The steering of a model truck needs a worm that moves a bought 24-tooth spur gear by one tooth a turn and holds it when the motor is off. The gear is module 1 with 20 degree flanks; its teeth are straight, 3.8 mm wide and 1.45 mm thick at the pitch line, and its axis crosses the worm's at 16 mm. The worm is pushed onto a cross-shaped shaft, 4.7 mm over ribs of 1.8, and must grip it. Spacers bear on its ends, 16.1 mm apart. The motor turns it at 275 rpm with 0.036 N m, and a clutch behind the gear limits the load to 21 N along the worm. It runs dry. Only one is required.

One tooth a turn means a single start with a lead of π mm. The gear's pitch radius is 12 mm, so 4 mm is left for the worm's. That gives a lead angle of atan(π / (2π · 4)) = 7.1 degrees, below the 11 degrees or so at which dry plastic starts to slide, so the gear cannot drive it back.

The gear's teeth are straight while the thread crosses them at an angle. Over 3.8 mm that takes up 3.8 · tan 7.1° = 0.47 mm. The thread is therefore only 1.21 mm thick, in a tooth space of 1.69.

The body is 15.8 mm long to fit between the spacers, with four turns of thread on a 5.9 mm core. The cross hole is 0.08 mm tight to grip the shaft. It leaves 0.64 mm of core outside the rib tips, the thinnest spot.

The worm is sintered in PA12, upright on its axis, so that it comes out round.

The part in build123d (millimetres):

```python
"""Worm."""

import math
from functools import cache
from build123d import *

GAP = 0.1  # the thread's foot goes this far below the dedendum, to sink into the core
SHAFT = 4.7
RIB = 1.8
GRIP = 0.08
PRESSURE_ANGLE, ADDENDUM, DEDENDUM, BACKLASH = 20, 0.85, 1.1, 0.24
WORM_PITCH_R, WORM_LONG, WORM_PLAY = 4, 15.8, 0.6


@cache
def cross(less=0.0):
    """Section of a cross shaft; less makes it a hole that grips."""
    with BuildSketch() as section:
        Rectangle(2 * SHAFT, RIB - less)
        Rectangle(RIB - less, 2 * SHAFT)
        Circle((SHAFT - less) / 2, mode=Mode.INTERSECT)
    return section.sketch


def rack_tooth(thickness):
    """Straight-sided tooth as (along, above the pitch line)."""
    lean = math.tan(math.radians(PRESSURE_ANGLE))
    return [(way * (thickness / 2 - rise * lean), rise) for way, rise in ((-1, -DEDENDUM - GAP), (1, -DEDENDUM - GAP), (1, ADDENDUM), (-1, ADDENDUM))]


with BuildLine() as turn:
    Helix(math.pi, math.pi, WORM_PITCH_R)
with BuildPart() as thread:
    with BuildSketch(Plane.XZ):
        Polygon(*[(WORM_PITCH_R + rise, along) for along, rise in rack_tooth(math.pi / 2 - WORM_PLAY + BACKLASH)][::-1], align=None)
    sweep(path=turn.line, is_frenet=True)
with BuildPart() as worm:
    Cylinder(WORM_PITCH_R - DEDENDUM + 0.05, WORM_LONG, rotation=(0, 0, 90))
    for k in range(-2, 2):
        add(thread.part.moved(Pos(0, 0, k * math.pi)))
    extrude(cross(GRIP), amount=WORM_LONG, both=True, mode=Mode.SUBTRACT)

result = worm.part
```
